Design the seat on which one axle bearing housing of a rail cart is bolted from below. The frame is welded and too large to machine afterwards, yet all four seats must lie in one plane.

Datum: the frame's upright web, and the axle's centre along the web. The housing's foot is 230 mm long and 55 wide, its middle 39.5 mm from the web. It has two M16 bolts 184 apart and two 10 mm dowels 124 apart, all on that middle line. Above the seat, two 6 mm plates stand square to the web, 40 mm either side of the axle and 70 mm wide. The wheel's face is 82 mm from the web.

The foot presses upwards with 9.1 kN at worst; the bolts hold it when the cart is lifted. The M16 x 50 bolts reach 20.6 mm past the foot and its shim. 240 a year.

Accuracy has to come from the order of work, since the frame can't go on a mill. The pad is sawn from 75 x 25 mm S235 bar and faced to 22 mm while loose. All four are then welded to the frame, clamped to one flat jig, and their holes are drilled, tapped and reamed through the jig's bushes. Holes made earlier would move with the weld.

At 75 mm wide the pad runs from the web to 7 mm short of the wheel. Its 240 mm length gives the foot 5 mm to spare at each end. The holes lie 2 mm off the pad's middle, because the housing's line is 39.5 mm from the web and the pad's is 37.5.

The 22 mm thickness takes the bolts' full 20.6 mm of thread, more than one diameter. The dowel holes are reamed to 9.98 mm, so the dowels press in and stay when a housing is changed.

The part in CadQuery (millimetres):

```python
"""Bearing pad. Z points up, and the seat is the lower face, at z = -22. The origin is in the middle of the upper face, over the axle;
the web stands at y = 37.5, and the wheel lies toward -Y. Sizes ending in _X count from the cart's middle."""

import cadquery as cq

GAUGE = 850
BEAM_X = 322
PAD_W = 75
PAD_L = 240
PAD_T = 22
PAD_X = BEAM_X + PAD_W / 2
FLANGE_W = 17
SIDE_PLAY = 4
WHEEL_X = GAUGE / 2 - SIDE_PLAY - FLANGE_W
BEARING_W = 25
SLEEVE_L = 30
BEARING_X = WHEEL_X - SLEEVE_L - BEARING_W / 2
FOOT_PITCH = 184
DOWEL_PITCH = 124
DOWEL_D = 10
DOWEL_SEAT = DOWEL_D - 0.02


def grid(pitch, centre=(0, 0)):
    """The four corners of a rectangle; a pitch of 0 leaves two."""
    return sorted({(centre[0] + i * pitch[0] / 2, centre[1] + j * pitch[1] / 2) for i in (-1, 1) for j in (-1, 1)})


PAD_BOLTS, PAD_DOWELS = (grid((pitch, 0), (0, PAD_X - BEARING_X)) for pitch in (FOOT_PITCH, DOWEL_PITCH))

pad = (
    cq.Workplane("XY", origin=(0, 0, -PAD_T))
    .box(PAD_L, PAD_W, PAD_T, centered=(True, True, False))
    .faces(">Z")
    .workplane(origin=(0, 0, 0))
    .pushPoints(PAD_BOLTS)
    .hole(16)  # M16
    .pushPoints(PAD_DOWELS)
    .hole(DOWEL_SEAT)
)

result = pad
```
